Please design the mount that holds a stack of circuit boards on top of a lead battery. The battery's top is flat ABS and must not be drilled. Take the stack's centre on that surface as datum. The boards are 68 x 53 mm, with 3.2 mm holes at ±30 mm lengthwise and ±22.5 mm across. The lowest board's underside must sit 8 mm above the battery. Four M3 screws come down through the whole stack and end 3.2 mm below that underside. You have 50 mm each way lengthwise and 45 mm across before you meet other things. Somebody will tug plugs off the top board, say with 20 N. It lives indoors, and we need one a year.

With no drilling allowed, the mount is glued, so it wants a broad flat base. A 72 x 57 mm plate, 2 mm thick, gives about 4,100 mm² of glue face; a 20 N tug is then only 0.005 MPa on average. A plug off the centre loads the glue unevenly: at the board's very corner nearly the whole tug comes down one post, and a plate this thin spreads it little. 20 N on the 50 mm² under an 8 mm post is about 0.4 MPa, which a glue that takes to both PETG and ABS still bears.

Four posts rise to 8 mm at the board's holes. They are 8 mm in diameter, which brings them just flush with the board's edges. Each has a 4 mm hole, 6 mm deep, for a melted-in M3 insert 4 mm long, since screws that come out for service would soon wear a thread cut in plastic. The spare 2 mm below the insert takes the plastic that it pushes ahead as it melts in.

It is printed in PETG, lying on its glue face with the posts upward, and needs no support.

CAD program (build123d, mm):

```python
"""Board tray. Lies on the battery, with four posts for the boards."""

from build123d import *

BATTERY_H = 65
BATTERY_Z = 53
BATTERY_TOP = BATTERY_Z + BATTERY_H
STACK_Z = 126
BOARD_L = 68
BOARD_W = 53
BOARD_HOLES = [(x, y) for x in (-30, 30) for y in (-22.5, 22.5)]
TRAY_T, TRAY_BOSS_D, INSERT_D = 2, 8, 4
Z = Vector(0, 0, 1)
CUT, ON_BASE = Mode.SUBTRACT, (Align.CENTER, Align.CENTER, Align.MIN)


def boss(at, way, d, length, mode=Mode.ADD):
    with Locations(Plane(origin=at, z_dir=way)):
        Cylinder(d / 2, length, align=ON_BASE, mode=mode)


def bore(at, way, d, depth, lead=0.0):
    """A hole from at along way, with a lead-in chamfer if asked."""
    boss(at, way, d, depth, CUT)
    if lead:
        with Locations(Plane(origin=at, z_dir=way)):
            Cone(d / 2 + lead, d / 2, lead, align=ON_BASE, mode=CUT)


height = STACK_Z - BATTERY_TOP
with BuildPart() as tray:
    with BuildSketch():
        RectangleRounded(BOARD_L + 4, BOARD_W + 4, 3)
    extrude(amount=TRAY_T)
    for x, y in BOARD_HOLES:
        boss((x, y, 0), Z, TRAY_BOSS_D, height)
        bore((x, y, height), -Z, INSERT_D, 6)

result = tray.part
```
